Two coupling halves for a culture line meet face to face, each with its own seal ring. The two rings are alike and press on each other. Design the ring.

Datum is its seat, a flat annulus from 5.0 to 8.6 mm across. A groove surrounds the seat, 8.6 to 11.0 mm across and 7 mm deep. The half's face lies 1.5 mm above the seat. Once the halves have latched, the plane where the rings meet lies 1.75 mm above it.

The joint must hold 1 bar and keep a 5 mm bore. Before use, a film is sealed to the face over the ring and later drawn off sideways, which must not pull the ring out. It touches culture at 37 °C and is gamma irradiated. Quantity: 60,000 a year.

Rings that touch at 1.75 mm above the seat have to be taller than that. At 2.1 mm each is squeezed by 0.35 mm, or 17%, enough to seal without much latch force.

Silicone suits culture contact and gamma rays, and the ring is compression moulded. The mould parts at the skirt's foot, so flash stays off the sealing lip.

To stay in when the film is drawn off, the ring has a skirt 2 mm long that presses into the groove. It is 1.45 mm thick in a gap of 1.2 mm.

Above the seat the outside tapers to a lip 1.2 mm wide round the 5 mm bore. A narrow lip concentrates the pressure. At the level of the face the ring is about 9 mm across in an 11 mm pocket, so the squeezed rubber has 1 mm all round to bulge into. The lip's outer edge is rounded by 0.3 mm.

CAD program (build123d, mm):

```python
"""Gasket. Its skirt is pressed into the groove round its seat; its lip stands proud of the face."""

from build123d import *

BARB_BORE = 4.6
GASKET_D = 11
GASKET_SEAT_D = 8.6
GASKET_SKIRT = 2
GASKET_H = 2.1
GASKET_LIP = 1.2
GASKET_BORE = BARB_BORE + 0.4


def outline(corners):
    """A face from corners (x, y) or (x, y, radius)."""
    with BuildLine() as rim:
        FilletPolyline([c[:2] for c in corners], radius=[c[2] if len(c) > 2 else 0 for c in corners], close=True)
    face = Face(rim.wire())
    return face if face.normal_at().Z > 0 else -face


def turned(corners, arc=360):
    """A solid round z from corners (r, z) or (r, z, radius)."""
    with BuildPart() as part:
        with BuildSketch(Plane.XZ):
            add(outline(corners))
        revolve(revolution_arc=arc)
    return part.part


bore, inner, outer = GASKET_BORE / 2, GASKET_SEAT_D / 2 - 0.05, GASKET_D / 2 + 0.2

result = turned([(bore, 0), (inner, 0), (inner, -GASKET_SKIRT, 0.4), (outer, -GASKET_SKIRT, 0.6), (outer, 0.6),
               (bore + GASKET_LIP, GASKET_H, 0.3), (bore, GASKET_H, 0.15)])
```
